- One of two folding blades on a drone rotor that turns clockwise, seen from above.
- Datum: the blade's pivot, 17 from the rotor's axis; x toward the tip.
- Pivot: a fixed steel bush 5 across. Hub and cap leave 7.1 between them; a washer pair on each side takes 1.3.
- Propeller diameter 440, pitch 6 inch.
- Each rotor carries 14.7 N at 4,000 rpm and must reach 38 N near 6,500 rpm, the highest speed.
- Expect a centrifugal pull of about 600 N on a blade of some 14 g.
- The blade swings back about the pivot for stowing.
- Rain, grit, knocks from handling. Crews replace blades often.
- 1,600 a year.

A twisted aerofoil that is made in number and often replaced is a moulding. I use nylon with 30 % glass and feed it at the root, so that the fibres run along the pull.

The eye is 16 across and 4.5 thick, which fills the space between the washers, with a 5.2 hole for the bush. Beside the hole 600 N acts on 2 × 5.4 × 4.5 = 49 mm², or 12 MPa on average; the peak at the hole's edge is higher and needs a spin test.

From the eye the blade widens to a 39 mm chord at 60 mm radius, then tapers to 14 at the tip. Twist falls from 21° there to 6°, which keeps the pitch near 6 inches along the span. Thickness drops from 2.9 to 1.2, to keep mass away from the tip. Edges stay 0.8 thick so that the mould fills.

For clockwise rotation the leading edge looks to -y.

The part in CadQuery (millimetres):

```python
"""Blade CW."""

import math
import cadquery as cq

PROP_D, PIVOT_R, PIVOT_D = 440, 17, 5  # pitch 6 inch
BLADE_ROOT_T = 4.5
BLADE_ROOT_D = 16
BLADE_SHANK = [(24, BLADE_ROOT_D / 2, 0, BLADE_ROOT_D, 0, BLADE_ROOT_T, BLADE_ROOT_T - 0.2, 0), (36, 8.5, 1.8, 22, 14, 3.7, 1.9, 0.02), (48, 10, 3.0, 34, 21.5, 3.1, 1.0, 0.04), (60, 12, 3.2, 39, 21, 2.9, 0.8, 0.05)]
BLADE_SPAN = [BLADE_SHANK[-1], (100, 11.5, 2.9, 33, 13.5, 2.4, 0.8, 0.05), (140, 9.5, 2.4, 27, 10, 2.0, 0.8, 0.05), (180, 7, 1.9, 21, 8, 1.6, 0.8, 0.05), (PROP_D / 2, 4.5, 1.5, 14, 6, 1.2, 0.8, 0.05)]
BLADE_NECK = BLADE_SHANK[0][0] - PIVOT_R
AEROFOIL = ((0.12, 0.76, 0.48), (0.35, 1, 0.97), (0.68, 0.64, 0.81))  # shares of chord, of thickness and of camber


def blade_section(radius, ahead, up, chord, twist, thick, edge, camber):
    y, z = -chord * math.cos(math.radians(twist)), -chord * math.sin(math.radians(twist))
    upper, lower = [[(ahead + s * y + c * camber * z, up + s * z - c * camber * y + way * (edge + (thick - edge) * t) / 2) for s, t, c in ((0, 0, 0), *AEROFOIL, (1, 0, 0))] for way in (1, -1)]
    return (
        cq.Workplane("YZ", origin=(radius - PIVOT_R, 0, 0))
        .spline(upper)
        .lineTo(*lower[-1])
        .spline(lower[-2::-1], includeCurrent=True)
        .close()
        .val()
    )


def make_blade_ccw():
    """Origin on its pivot; x runs to the tip, and the leading edge looks to +y."""
    shank, span = [cq.Solid.makeLoft([blade_section(*row) for row in rows]) for rows in (BLADE_SHANK, BLADE_SPAN)]
    return (
        cq.Workplane("XY")
        .cylinder(BLADE_ROOT_T, BLADE_ROOT_D / 2)
        .union(cq.Workplane("XY").box(BLADE_NECK, BLADE_ROOT_D, BLADE_ROOT_T, centered=(False, True, True)))
        .moveTo(0, 0)
        .circle((PIVOT_D + 0.2) / 2)
        .cutThruAll()
        .union(cq.Workplane(obj=shank))
        .union(cq.Workplane(obj=span))
    )


result = make_blade_ccw().mirror("XZ")
```
